When a cam lock is shut, its steel cam stands behind the door frame. A pad on the cam has to take up the space between the two, so that the door does not rattle and steel does not scrape on paint.

Datum: the centre of the cam's hole, on the face toward the frame.

- Cam: 2.5 mm thick, hole 4 mm, its rounded tip 5.5 mm away.
- Frame face: 2.6 mm from the cam, parallel to it; the pad must slide in behind it sideways without touching.
- Pull on the door: 222 N, all through this pad.
- Nothing is in the way behind the cam.
- Fitted by hand without tools, and must stay on when the door is slammed.
- Needed: 30,000 a year.

Acetal slides on painted steel without marking it and is springy enough for a snap fit, so pad and fastener can be one moulding.

The head is 10 mm across and 2.2 mm thick, which leaves 0.4 mm to the frame. Its face is slightly dished and bears on an outer ring. The flat of that ring is about 17 mm², so 222 N presses with some 13 MPa, well within what acetal bears. The ring's outer edge is rounded by 0.6 mm, so that it rides in if the door sags against it.

A 3.9 mm stem passes through the cam. It is split by a 2.2 mm slot into two legs, whose barbs stand 0.3 mm past the hole's edge on each side. Tapered ends let the legs close as the stem is pushed in, and the barbs spring out behind the cam. Their shoulders stand 2.65 mm under the head, 0.15 mm more than the cam's thickness: with no play, a cam a few hundredths thicker would hold the barbs in its hole, and only friction would keep the pad on. When the pad shifts toward the frame by this play, 0.25 mm is still left between them.

The part in OpenSCAD (millimetres):

```openscad
// Cam spacer.

$fn = 96;

CAM_T = 2.5;
SPACER_D = 10;
SPACER_T = 2.2;
SPACER_HOLE = 4;
// split snap stem
SPACER_STEM = CAM_T + 1.8;
SPACER_SLOT = 2.2;
SPACER_LEG = 2.6;
SPACER_BARB = 0.3;
SPACER_PLAY = 0.15;  // lets the barbs spring out behind a thick cam

r = SPACER_D / 2;
stem = SPACER_HOLE / 2 - 0.05;
barb = SPACER_HOLE / 2 + SPACER_BARB;
shoulder = -CAM_T - SPACER_PLAY;

rim_fillet = 0.6;
eps = 0.01;

// box centred on the z axis, running through the full height of the stem
module stem_box(x, y) {
    translate([-x / 2, -y / 2, -SPACER_STEM - eps])
        cube([x, y, SPACER_STEM + 3 * eps]);
}

// two barbed legs, sunk into the head by eps
module legs() {
    difference() {
        intersection() {
            rotate_extrude()
                polygon([
                    [0, eps], [0, -SPACER_STEM], [stem - 0.1, -SPACER_STEM], [barb, shoulder - 0.4],
                    [barb, shoulder], [stem, shoulder], [stem, eps],
                ]);
            stem_box(SPACER_D, SPACER_LEG);
        }
        stem_box(SPACER_SLOT, SPACER_D);
    }
}

module head() {
    // the rim leans inwards by this angle; the fillet is tangent to it and to the top
    lean = atan(0.05 / SPACER_T);
    cz = SPACER_T - rim_fillet;
    cx = r - (rim_fillet + cz * sin(lean)) / cos(lean);
    steps = 24;

    rotate_extrude()
        polygon(concat(
            [[0, 0], [r, 0]],
            [for (i = [0 : steps])
                let (a = lean + (90 - lean) * i / steps)
                [cx + rim_fillet * cos(a), cz + rim_fillet * sin(a)]],
            [
                [r - 1.3, SPACER_T], [r - 1.6, SPACER_T - 0.3],
                [1, SPACER_T - 0.3], [0.7, SPACER_T - 0.7], [0, SPACER_T - 0.7],
            ]
        ));
}

module spacer() {
    union() {
        head();
        legs();
    }
}

spacer();
```
